The round steel drum under a palletizing robot has a 180 mm hand hole, through which a fitter reaches plugs and switches; this part closes it against dust. The drum is 710 mm in outside diameter with a 12 mm wall. Measured from the hole's centre, four M6 threads lie 98 mm up and down and 98 mm to each side along the curve, and the floor plate is 130 mm below. It carries no load beyond a knock from a boot, and comes off a few times a year. 200 are needed a year.

The cover has to lie close on a curved wall. A flat plate wide enough to reach the threads would stand about 19 mm off the drum at its edges (115² / 710), so the sheet is rolled to the drum's 355 mm radius.

It is 2 mm S235, laser-cut flat with its holes and then rolled, which needs no tool of its own. At 230 mm square it laps the hole by 25 mm all round and leaves 17 mm from the screw centres to the edges. Its lower edge stays 15 mm above the floor plate. The four holes are 6.6 mm, so that M6 screws still enter if the rolling is slightly off. Black paint protects it.

CAD program (CadQuery, mm):

```python
"""Hatch. It begins on +x and runs anticlockwise about z, the drum's axis; z = 0 is level with the hand hole's centre."""

import math
import cadquery as cq

DRUM_D = 710
HATCH_W = 230
HATCH_T = 2
HATCH_SCREWS = 196
CLEAR = {4: 4.5, 5: 5.5, 6: 6.6, 8: 9, 10: 11, 12: 13.5, 16: 17.5, 20: 22}

HATCH_R = DRUM_D / 2 + HATCH_T / 2


def hatch_screws(r, d, depth):
    """A column of two holes that start at a radius on +x and run towards the axis."""
    return (
        cq.Workplane("YZ", origin=(r - depth, 0, 0))
        .pushPoints([(0, -HATCH_SCREWS / 2), (0, HATCH_SCREWS / 2)])
        .circle(d / 2)
        .extrude(depth)
    )


r, span = DRUM_D / 2, math.degrees(HATCH_W / HATCH_R)
hatch = (
    cq.Workplane("XZ")
    .moveTo(HATCH_R, 0)
    .rect(HATCH_T, HATCH_W)
    .revolve(span, (0, 0, 0), (0, 1, 0))
)

screws = hatch_screws(r + HATCH_T, CLEAR[6], HATCH_T + 1)
for s in (-HATCH_SCREWS / 2, HATCH_SCREWS / 2):
    hatch = hatch.cut(screws.rotate((0, 0, 0), (0, 0, 1), span / 2 + math.degrees(s / HATCH_R)))

result = hatch
```
